- Carries one motor of a folding quadcopter and its leads. 100,000 a year.
- Datum: hinge axis; x toward the motor; z 0 is 9 mm above the floor. Angles run anticlockwise from above; mm.
- Hinge: 4 mm post between faces at z 5.3 and 10.65; play 0.15. The arm folds 100° anticlockwise.
- Stops: open, a rib 1 mm clockwise of the line at 150°, from radius 6 outward; folded, a face 3.65 from the neck's centre line, which runs at -6.5°.
- Motor: axis x 67.5, seat z 6.4, base 14.8 across, three M1.6 threads on a 9.5 circle, 3.2 clip below. Thrust 0.75 N.
- Leads, 1.3 thick, rise from the hinge at radius 3.7, 100° to 125°.
- A 1.2 lid, held by three thread-forming screws 1.7 × 5, closes the underside; its 2.1 thick spring tongue needs backing at x 12.7.
- Blades sweep above z 15 beyond x 11.
- A guard will clip on beyond the motor, to a lip 3 high that ends 13.5 from its axis.

Thrust bends the arm most at the hinge, 0.75 × 67.5 = 51 N mm, and there the body leaves only 5.35 mm of height. The neck therefore has thicker walls, 1.6 mm with a 1.4 mm roof, against 1.1 mm further out. Past the body it drops to z 0 and rises to 13.7, is deepest near x 23, then slopes down to the motor.

ABS, injection moulded as a channel open below. The core draws straight out, the leads lie inside, and three screw bosses take the lid. A rib at x 12.7 backs the tongue.

The eye is 5.2 mm high with a 4.2 mm bore. It is solid except for two pockets, the leads' groove and the end of the neck's channel, which runs in as far as the 6 mm hub. A lug reaching 7.1 mm meets the open stop; the neck's own flank meets the folded one.

The motor sits in a recess of 15.4 mm on a 1.7 mm floor, with openings for screws, clip and leads. The guard's lip stands out 3.8 mm past the cup.

CAD program (FreeCAD, mm):

```python
"""Rear right arm."""

import math
import FreeCAD as App
import Part
from FreeCAD import Vector

WALL = 1.2
RIB = 1.0
DRAFT = 1.0
PIN_DRAFT = 0.6
FAR = 150                      # reach of cutting bodies
SCREW_PILOT = 1.35
PILOT_DEPTH = 4.5
BOSS_D = 3.5
LEAD_IN = 0.3
REAR_FLOOR = 13.1
ARM_WALL, ARM_DRAFT, ARM_CHAMFER = 1.1, 3, 0.8
NECK_HALF, KNEE_HALF, WRIST_HALF, WRIST_HIGH, CREST = 3.9, 4, 4.5, 6.9, 13.7
WRIST_BLEND, RAMP_BLEND = 6, 2.5                    # radii between beam and motor cup, and between neck and crest
NECK_WALL, NECK_ROOF = 1.6, 1.4                     # they thin beyond the knee
EYE_D, EYE_HUB, EYE_HIGH, EYE_RIM = 11.4, 6, 5.2, 1.25
EYE_POCKETS = [(85, 125), (160, 195)]               # the eye is solid but for these, the leads' groove and the end of the neck's channel
EYE_SLOT = (-125, -100)                             # the motor leads leave the eye between these angles
POST_D, POST_PLAY, END_PLAY = 4, 0.2, 0.15          # the detent lifts the eye by its end play
LUG_ANGLE, LUG_REACH, LUG_HALF, LUG_HEEL = 210, 7.1, 1, 2.6     # the rear arms' stop
TONGUE_ROOT = 12.7
TONGUE_THICK = 2.1
CUP_D, CUP_HIGH, CUP_DRAFT = 19.4, 8.3, 4.5
CUP_SEAT, CUP_SEAT_D, CUP_FLOOR = 6.4, 15.4, 1.7
LIP_HIGH, LIP_BACK, LIP_NOSE = 3, (0.7, 9.9), (6.8, 6.7)          # socket of the propeller guard: offset and radius of its two rounds
LIP_POCKET_HALF = 6.6
LID_SCREW = (2, 5.5)                                # from the motor's axis
NECK_DIMPLE_X, NECK_DIMPLE = 10, (2, 0.15)          # on the rear arms
LEAD_D = 1.3
LEAD_R = (EYE_HUB + EYE_D - 2 * EYE_RIM) / 4        # the leads' way round the hub

# The arm in its own frame: origin on the pivot at the height of its underside, x toward the motor.
# The rear right arm is this one mirrored at the end.
PIVOT = (-36.5, 22.2)
MOTOR = (-57, 86.5)
FLOOR = 9                      # height of its underside
SEAT = REAR_FLOOR + WALL       # height of the face that its eye turns on
KNEE = (15.7, 1.8)
RAMP = 13                      # where the neck ends
HEEL = 23                      # where the underside is down to the floor
LENGTH = math.dist(PIVOT, MOTOR)
UNDER = SEAT + END_PLAY - FLOOR
NECK_TOP = UNDER + EYE_HIGH

MOUNT_CIRCLE = 9.5
MOUNT_D = 1.6
CLIP_D = 3.2


def middle(x):
    return KNEE[1] * min(x / KNEE[0], (LENGTH - x) / (LENGTH - KNEE[0]))


def tan(degrees):
    return math.tan(math.radians(degrees))


def polar(r, degrees):
    return r * math.cos(math.radians(degrees)), r * math.sin(math.radians(degrees))


def oblong(x0, x1, y0, y1):
    return [(x0, y0), (x1, y0), (x1, y1), (x0, y1)]


def inset(points, by):
    """The polygon with every side moved inward."""
    corners = [Vector(x, y, 0) for x, y in points]
    sides = list(zip(corners, corners[1:] + corners[:1]))
    way = math.copysign(1, sum(a.cross(b).z for a, b in sides))
    inward = [Vector(0, 0, way).cross(b - a).normalize() for a, b in sides]
    moved = [p + (inward[k - 1] + inward[k]) * (by / (1 + inward[k - 1].dot(inward[k]))) for k, p in enumerate(corners)]
    return [(p.x, p.y) for p in moved]


def outline(points, z=0):
    corners = [Vector(x, y, z) for x, y in points]
    return Part.makePolygon(corners + corners[:1])


def drafted(points, z0, z1, draft=0, level=None):
    """An extrusion from z0 that narrows toward z1; it has the given outline at level (z0 if left out)."""
    if not draft:
        return Part.Face(outline(points, z0)).extrude(Vector(0, 0, z1 - z0))
    level = z0 if level is None else level
    return Part.makeLoft([outline(inset(points, tan(draft) * (z - level)), z) for z in (z0, z1)], True, True)


def across(profile, half=FAR):
    """A side profile (x, z) extruded to both sides."""
    corners = [Vector(x, -half, z) for x, z in profile]
    return Part.Face(Part.makePolygon(corners + corners[:1])).extrude(Vector(0, 2 * half, 0))


def under(line):
    """All that lies under a side profile, which runs on level at both ends."""
    return across([(-FAR, -FAR), (FAR, -FAR), (FAR, line[-1][1]), *line[::-1], (-FAR, line[0][1])])


def pin(at, d, z0, z1, draft=PIN_DRAFT):
    """A round boss or hole, d across at z0, that narrows toward z1."""
    base, way, high = Vector(at[0], at[1], z0), Vector(0, 0, math.copysign(1, z1 - z0)), abs(z1 - z0)
    if not draft:
        return Part.makeCylinder(d / 2, high, base, way)
    return Part.makeCone(d / 2, d / 2 - high * tan(draft), high, base, way)


def turned(profile, at=(0, 0)):
    """A profile (r, z) revolved about an upright axis."""
    corners = [Vector(at[0] + r, at[1], z) for r, z in profile]
    face = Part.Face(Part.makePolygon(corners + corners[:1]))
    return face.revolve(Vector(at[0], at[1], 0), Vector(0, 0, 1), 360)


def pilot(at, z, depth=PILOT_DEPTH):
    """The cored hole for a thread-forming screw, with its lead-in and draft; it has its size half way down the thread."""
    r = lambda h: SCREW_PILOT / 2 + (PILOT_DEPTH / 2 - h) * tan(PIN_DRAFT)
    steps = [(0, 0), (r(0) + LEAD_IN, 0), (r(LEAD_IN), LEAD_IN), (r(depth), depth), (0, depth)]
    return turned([(radius, z + h) for radius, h in steps], at)


def facet(a, b, c, depth=0):
    """All that lies above the plane through three points of an upper face, lowered by depth."""
    normal = (b - a).cross(c - a).normalize()
    if normal.z < 0:
        normal = normal * -1
    return Part.makeCylinder(FAR, FAR, a - normal * depth, normal)


def arm_plan(depth=0):
    """The plan of neck and beam, or of the channel that lies depth inside them."""
    half = [(0, NECK_HALF), (KNEE[0], KNEE_HALF), (LENGTH - 5, WRIST_HALF)]
    if depth:
        thick = depth * NECK_WALL / ARM_WALL
        half = [(0, NECK_HALF - thick), (KNEE[0], KNEE_HALF - thick), (HEEL + 2, KNEE_HALF + 0.05 - depth), (LENGTH - 5, WRIST_HALF - depth)]
    return [(x, middle(x) - w) for x, w in half] + [(x, middle(x) + w) for x, w in half[::-1]]


def arm_body(depth=0):
    """Neck, beam, eye and motor cup as one solid, or the room that lies depth inside them."""
    start, end = -EYE_D, LENGTH
    ceiling = CUP_SEAT - CUP_FLOOR * depth / ARM_WALL
    neck_roof = NECK_TOP - depth * (NECK_ROOF / ARM_WALL - 1)
    side_view = [(start, -3), (end, -3), (end, WRIST_HIGH - 1), (end - CUP_D / 2, WRIST_HIGH), (KNEE[0], CREST), (RAMP, neck_roof), (start, neck_roof)]
    side = across(inset(side_view, depth))
    if not depth:
        foot = Vector(RAMP, 0, neck_roof)
        side = side.makeFillet(RAMP_BLEND, [e for e in side.Edges if e.CenterOfMass.distanceToPoint(foot) < 0.01])
    body = drafted(arm_plan(depth), -1, CREST + 1, ARM_DRAFT, level=0).common(side).removeSplitter()
    if not depth:
        for edge in [e for e in body.Edges if e.Length > 25 and e.CenterOfMass.z > WRIST_HIGH]:       # chamfers along the back
            centre = edge.CenterOfMass
            out = Vector(0, math.copysign(1, centre.y - middle(centre.x)), -1)
            a, b = [v.Point for v in edge.Vertexes]
            body = body.cut(facet(a, b, a + out, ARM_CHAMFER / math.sqrt(2)))
    else:
        body = body.cut(pin((end, 0), CUP_SEAT_D + 2 * depth, ceiling, CUP_HIGH + 1, 0))
    if depth < ARM_WALL:
        body = body.fuse(pin((0, 0), EYE_D - 2 * depth, UNDER - 1, NECK_TOP - depth, DRAFT)).removeSplitter()
    cup = pin((end, 0), CUP_D - 2 * depth + 2 * tan(CUP_DRAFT), -1, ceiling if depth else CUP_HIGH, CUP_DRAFT)
    return body.fuse(cup).removeSplitter()


def wrist_blend():
    """Fills the corners between beam and cup."""
    def section(z, back):
        w, r = WRIST_HALF - 0.15 - z * tan(ARM_DRAFT) - back, CUP_D / 2 - 0.05 - z * tan(CUP_DRAFT) - back
        centre = Vector(-math.sqrt((r + WRIST_BLEND) ** 2 - (w + WRIST_BLEND) ** 2), w + WRIST_BLEND, z)
        on_beam = Vector(centre.x, w, z)
        on_cup = Vector(centre.x * r / (r + WRIST_BLEND), centre.y * r / (r + WRIST_BLEND), z)
        halfway = centre + ((on_beam + on_cup) * 0.5 - centre).normalize() * WRIST_BLEND
        other = [Vector(p.x, -p.y, z) for p in (on_cup, halfway, on_beam)]
        return Part.Wire([
            Part.Arc(on_beam, halfway, on_cup).toShape(),
            Part.makeLine(on_cup, other[0]),
            Part.Arc(*other).toShape(),
            Part.makeLine(other[2], on_beam),
        ])
    blend = Part.makeLoft([section(-1, 0), section(WRIST_HIGH - ARM_CHAMFER, 0), section(WRIST_HIGH - 0.05, ARM_CHAMFER)], True, True)
    blend.rotate(Vector(0, 0, 0), Vector(0, 0, 1), -math.degrees(math.atan2(KNEE[1], LENGTH - KNEE[0])))
    blend.translate(Vector(LENGTH, 0, 0))
    return blend


def arc_slot(r, half, angles, z):
    """The outline of a round-ended slot that runs along an arc about the pivot."""
    def at(radius, angle, along=0):
        x, y = polar(radius, angle)
        dx, dy = polar(along, angle + 90)
        return Vector(x + dx, y + dy, z)
    a, b = angles
    mid = (a + b) / 2
    return Part.Wire([
        Part.Arc(at(r + half, a), at(r + half, mid), at(r + half, b)).toShape(),
        Part.Arc(at(r + half, b), at(r, b, half), at(r - half, b)).toShape(),
        Part.Arc(at(r - half, b), at(r - half, mid), at(r - half, a)).toShape(),
        Part.Arc(at(r - half, a), at(r, a, -half), at(r + half, a)).toShape(),
    ])


def eye_groove(angles, top):
    """A groove round the hub, from the eye's underside."""
    def section(z):
        return arc_slot(LEAD_R - 0.05, LEAD_R + 0.05 - EYE_HUB / 2 - (z - UNDER) * tan(PIN_DRAFT), angles, z)
    return Part.makeLoft([section(UNDER - 0.1), section(top)], True, True)


def lip_body(z, by=0):
    """Two rounds and their common tangents, with every side moved inward."""
    tangent = math.degrees(math.acos((LIP_BACK[1] - LIP_NOSE[1]) / (LIP_NOSE[0] - LIP_BACK[0])))
    back_x, back_r = LENGTH + LIP_BACK[0], LIP_BACK[1] - by
    nose_x, nose_r = LENGTH + LIP_NOSE[0], LIP_NOSE[1] - by
    x, y = polar(back_r, tangent)
    back = [Vector(back_x + x, y, z), Vector(back_x - back_r, 0, z), Vector(back_x + x, -y, z)]
    x, y = polar(nose_r, tangent)
    nose = [Vector(nose_x + x, -y, z), Vector(nose_x + nose_r, 0, z), Vector(nose_x + x, y, z)]
    wire = Part.Wire([
        Part.Arc(*back).toShape(),
        Part.makeLine(back[2], nose[0]),
        Part.Arc(*nose).toShape(),
        Part.makeLine(nose[2], back[0]),
    ])
    return Part.Face(wire).extrude(Vector(0, 0, LIP_HIGH))


def arm_shape():
    end = LENGTH
    x = HEEL + 4
    screws = [(x, middle(x) + 0.5), *((end + LID_SCREW[0], s * LID_SCREW[1]) for s in (1, -1))]

    fittings = []
    for x, y in screws:                                  # bosses, tied to the nearer wall
        fittings.append(pin((x, y), BOSS_D, WALL, CREST, -PIN_DRAFT))
        fittings.append(drafted(oblong(x - RIB / 2, x + RIB / 2, y, y + math.copysign(KNEE_HALF, y)), WALL + 0.3, CREST, -PIN_DRAFT))
    v = middle(TONGUE_ROOT)                              # the detent's tongue bends from this rib
    fittings.append(drafted(oblong(TONGUE_ROOT, TONGUE_ROOT + RIB, v, v + KNEE_HALF), UNDER + TONGUE_THICK, NECK_TOP))
    fittings = fittings[0].multiFuse(fittings[1:]).removeSplitter().common(arm_body(ARM_WALL / 2))

    # the lip takes a propeller guard
    pocket = lip_body(ARM_WALL, RIB)
    pocket = pocket.common(Part.makeBox(CUP_D * 2, 2 * LIP_POCKET_HALF, 10, Vector(end, -LIP_POCKET_HALF, 0)))
    pocket = pocket.cut(Part.makeBox(CUP_D * 2, RIB, 10, Vector(end - CUP_D, -RIB / 2, 0)))
    arm = lip_body(0).cut(pocket)

    arm = arm.fuse(arm_body()).removeSplitter()
    arm = arm.fuse(wrist_blend()).removeSplitter()
    lug = [(EYE_D / 2 - 1, -LUG_HEEL), (LUG_REACH, -LUG_HALF), (LUG_REACH, LUG_HALF), (EYE_D / 2 - 1, LUG_HALF)]
    stop = drafted(lug, UNDER, NECK_TOP - 0.2, PIN_DRAFT)
    stop.rotate(Vector(0, 0, 0), Vector(0, 0, 1), LUG_ANGLE)
    arm = arm.fuse(stop).removeSplitter()
    arm = arm.cut(pin((NECK_DIMPLE_X, middle(NECK_DIMPLE_X)), NECK_DIMPLE[0], NECK_TOP, NECK_TOP - NECK_DIMPLE[1], 45))

    arm = arm.cut(under([(RAMP, UNDER), (HEEL, 0)]))
    arm = arm.cut(arm_body(ARM_WALL)).removeSplitter()
    arm = arm.fuse(fittings).removeSplitter()
    for angles in (*EYE_POCKETS, (EYE_SLOT[0], -15)):
        arm = arm.cut(eye_groove(angles, NECK_TOP - NECK_ROOF))
    arm = arm.fuse(pin((0, 0), EYE_HUB, UNDER, NECK_TOP - ARM_WALL, -PIN_DRAFT)).removeSplitter()
    r = (POST_D + POST_PLAY) / 2
    arm = arm.cut(turned([(0, UNDER), (r + LEAD_IN / 2, UNDER), (r, UNDER + LEAD_IN), (r - 0.05, NECK_TOP - LEAD_IN), (r + LEAD_IN / 2, NECK_TOP), (0, NECK_TOP)]))

    # the leads come out of the eye here
    way_out = Part.Face(arc_slot(LEAD_R, (LEAD_D + 0.05) / 2, EYE_SLOT, NECK_TOP - NECK_ROOF))
    arm = arm.cut(way_out.extrude(Vector(0, 0, NECK_ROOF)))
    for k, at in enumerate(screws):
        arm = arm.cut(pilot(at, WALL, PILOT_DEPTH if k else CREST - 4.5))
    arm = arm.cut(pin((end, 0), CUP_SEAT_D, CUP_SEAT, CUP_HIGH, -DRAFT))

    # the motor's screws, clip and leads
    bottom = CUP_SEAT - CUP_FLOOR
    arm = arm.cut(Part.makeCylinder(CLIP_D / 2 + 0.6, CUP_FLOOR, Vector(end, 0, bottom)))
    for angle in (0, 120, 240):
        x, y = polar(MOUNT_CIRCLE / 2, angle)
        arm = arm.cut(Part.makeCylinder(MOUNT_D / 2 + 0.1, CUP_FLOOR, Vector(end + x, y, bottom)))
    leads = Part.makeBox(4, 2.6, CUP_FLOOR, Vector(end - 5.5 - 2, -1.3, bottom))
    leads = leads.makeFillet(0.6, [e for e in leads.Edges if e.BoundBox.ZLength > 1])
    return arm.cut(leads).removeSplitter()


result = arm_shape().mirror(Vector(0, 0, 0), Vector(0, 1, 0))
Part.show(result)
```
